- Sits on a gearbox's output shaft and keeps the inner rings of two ball bearings apart.
- Shaft: 8.004 mm, ground.
- Bearings: 8 × 22 × 7, shielded; the inner ring's flat face reaches 12.5 mm diameter.
- The outer rings rest on a housing shoulder 8.9 mm long, each of its two faces placed to 0.025, with a 19.5 mm bore.
- Whatever the tolerances, closing up the inner rings must not squeeze the balls.
- It passes on the force that presses the second bearing home, up to 1,000 N. It turns with the shaft at 112 rpm.
- 10,000 a year.

The length is what matters here. At 9 mm, held to 0.025, the spacer is 0.1 mm longer than the housing's shoulder. Even with the spacer 0.025 short and the shoulder 0.05 long, 0.025 mm of that is left, and the inner rings meet it before the outer rings can pull the balls tight. The price is a little end play in the shaft.

Outside diameter is 12 mm: inside the inner ring's 12.5 mm face, so it cannot touch the shields. The bore is 8.1 mm, which slides over the ground shaft without marking it. With 0.3 mm chamfers there are about 43 mm² of end face, so 1,000 N from the press gives only about 23 MPa.

Nothing here needs strength or hardness, so free-cutting steel is drilled and parted from bar, then faced to length. Both ends are alike, and it can go on either way.

The part in CadQuery (millimetres):

```python
"""Bearing spacer."""

import cadquery as cq

LEAD_IN = 0.3  # chamfer of all four edges, inside and outside
OUTPUT_BEARING = (8, 22, 7, 12.5, 19.2)  # 608 ZZ C3
SHAFT_D = OUTPUT_BEARING[0]
SPACER_D, SPACER_L = 12, 9
SIDE_PLAY = 0.1

bore = SHAFT_D + SIDE_PLAY
spacer = (
    cq.Workplane("XY")
    .circle(SPACER_D / 2)
    .circle(bore / 2)
    .extrude(SPACER_L)
    .edges("%CIRCLE")
    .chamfer(LEAD_IN)
)

result = spacer
```
